This part joins the upper blade of hand hedge shears to its handle. Datum: pivot centre, on the blade's outer face; x toward the tip, y away from the cutting edge, z away from the blade.

- Blade: 3.5 mm thick, below z = 0; its heel ends at x = -29. 5 mm rivets at (23.5, 6.5) and (-18.5, 4.5), in 5.3 mm holes.
- Pivot: a 9.88 mm shoulder. A 20 mm washer rubs on the outer face.
- Handle: takes a flat shank 18 × 4 mm, reaching 100 mm back from a step at x = -60, y = -27.5. It heads outward at 9.5 degrees and rises at 13 degrees from the cutting plane (z = -3.5), which its mid-plane meets at about x = -55.
- A bumper pushed on from behind stops at the step.
- An M4 screw enters the shank from below, 36.5 mm behind the step.

The hand may push 200 N sideways, 268 mm behind the step. Outdoor use. 50,000 a year.

The handle must start from the cutting plane, but the tang begins above the blade. So the plate bends down 13 degrees at x = -31, reaches the cutting plane about 24 mm further back, and bends up through 26 degrees to leave at the required slope. Both bends have a 6 mm inside radius, one and a half times the thickness, and lie clear of the holes.

One 4 mm thickness throughout lets me blank, pierce and bend it from C45 plate. The load peaks where the neck narrows to the shank: 200 N × 254 mm over 216 mm³ is 235 MPa. I harden it for margin and powder coat it against rain.

The pivot hole is reamed to 10 mm and left bare, with its washer seat, because coating there would rub off. The plate spreads forward to x = 37.5 to surround both rivets. A step of about 4 mm on the outer side stops the bumper, and the shank is tapped M4.

CAD program (CadQuery, mm):

```python
"""Upper tang."""

from math import radians, sin, tan
import cadquery as cq

BLADE_T = 3.5
TANG_T, CRANK, SPLAY = 4, 13, 9.5
BEND_X, BEND_R, BEND_K = -31, 6, 0.43
KNEE_X = BEND_X - (BLADE_T + TANG_T / 2) / sin(radians(CRANK))
LOWER_BENDS = [(BEND_X, -CRANK)]
UPPER_BENDS = [*LOWER_BENDS, (KNEE_X, 2 * CRANK)]
SHOULDER_X, SHANK_Y = -60, -27.5
TANG_PLATE = [(SHOULDER_X, -40.5, 2), (-32, -29.5, 80), (2, -20, 45), (37.5, 5, 7), (37.5, 16.5, 7),
              (-27, 16.5, 12), (-34, 1, 12)]
SHANK_W, SHANK_L, SHANK_R, NECK_L, NECK_R = 18, 100, 4, 14, 1
SHANK = cq.Location((SHOULDER_X, SHANK_Y, 0), (0, 0, 1), SPLAY)
NOSE_RIVET = (23.5, 6.5)
HEEL_RIVET = (-18.5, 4.5)
RIVET_HOLE = 5.3
RIVETS = [NOSE_RIVET, HEEL_RIVET]
PIVOT_HOLE = 10
BUMPER_L = 25
SCREW_D = 4
SCREW_X = -11.5
REACH = 200  # more than the tang extends from any bend


def outline(rows):
    """A closed outline through rows of x, y and corner radius."""
    points = [cq.Vector(x, y, 0) for x, y, _ in rows]
    sketch = cq.Workplane("XY")
    for i, (_, _, radius) in enumerate(rows):
        corner = points[i]
        back = (points[i - 1] - corner).normalized()
        ahead = (points(i + 1) if callable(points) else points[(i + 1) % len(points)]) - corner
        ahead = ahead.normalized()
        half_angle = back.getAngle(ahead) / 2
        setback = radius / tan(half_angle)
        start = corner + back * setback
        middle = corner + (back + ahead).normalized() * (radius / sin(half_angle) - radius)
        end = corner + ahead * setback
        sketch = sketch.moveTo(start.x, start.y) if i == 0 else sketch.lineTo(start.x, start.y)
        sketch = sketch.threePointArc((middle.x, middle.y), (end.x, end.y))
    return sketch.close()


def on_shank(back, across, *radius):
    """A place on the flat tang, measured along its shank."""
    x, y, _ = (SHANK * cq.Location((-back, across, 0))).toTuple()[0]
    return x, y, *radius


def tang_blank():
    half = SHANK_W / 2
    return outline([*TANG_PLATE, on_shank(NECK_L, half, SHANK_R), on_shank(SHANK_L, half, SHANK_R),
                    on_shank(SHANK_L, -half, SHANK_R), on_shank(half * tan(radians(SPLAY)), -half, NECK_R)])


def bend_allowance(angle):
    return radians(abs(angle)) * (BEND_R + BEND_K * TANG_T)


def swing(metal, x, angle, share=1):
    """Take the metal that lies that share of the way through the bend at x to its place."""
    length = bend_allowance(angle)
    centre_x = x + length / 2
    centre_z = TANG_T + BEND_R if angle > 0 else -BEND_R
    return metal.translate((length * share, 0, 0)).rotate(
        (centre_x, 0, centre_z), (centre_x, 1, centre_z), angle * share)


def space_ahead(x):
    return cq.Workplane("YZ", origin=(x, 0, 0)).rect(2 * REACH, 2 * REACH).extrude(REACH)


def fold(flat, x, angle):
    cuts = {share: space_ahead(x + bend_allowance(angle) * (0.5 - share)) for share in (0, 0.5, 1)}
    sections = [swing(flat.intersect(space).faces("<X").wires(), x, angle, share).val()
                for share, space in cuts.items()]
    front, rear = flat.intersect(cuts[0]), flat.cut(cuts[1])
    bend = cq.Workplane(obj=cq.Solid.makeLoft(sections))
    return front.union(bend).union(swing(rear, x, angle))


bends = UPPER_BENDS

part = (
    tang_blank()
    .pushPoints([(0, 0)]).circle(PIVOT_HOLE / 2)
    .pushPoints(RIVETS).circle(RIVET_HOLE / 2)
    .pushPoints([on_shank(BUMPER_L - SCREW_X, 0)]).circle(SCREW_D / 2)
    .extrude(TANG_T)
)
for x, angle in reversed(bends):
    part = fold(part, x, angle)

result = part
```
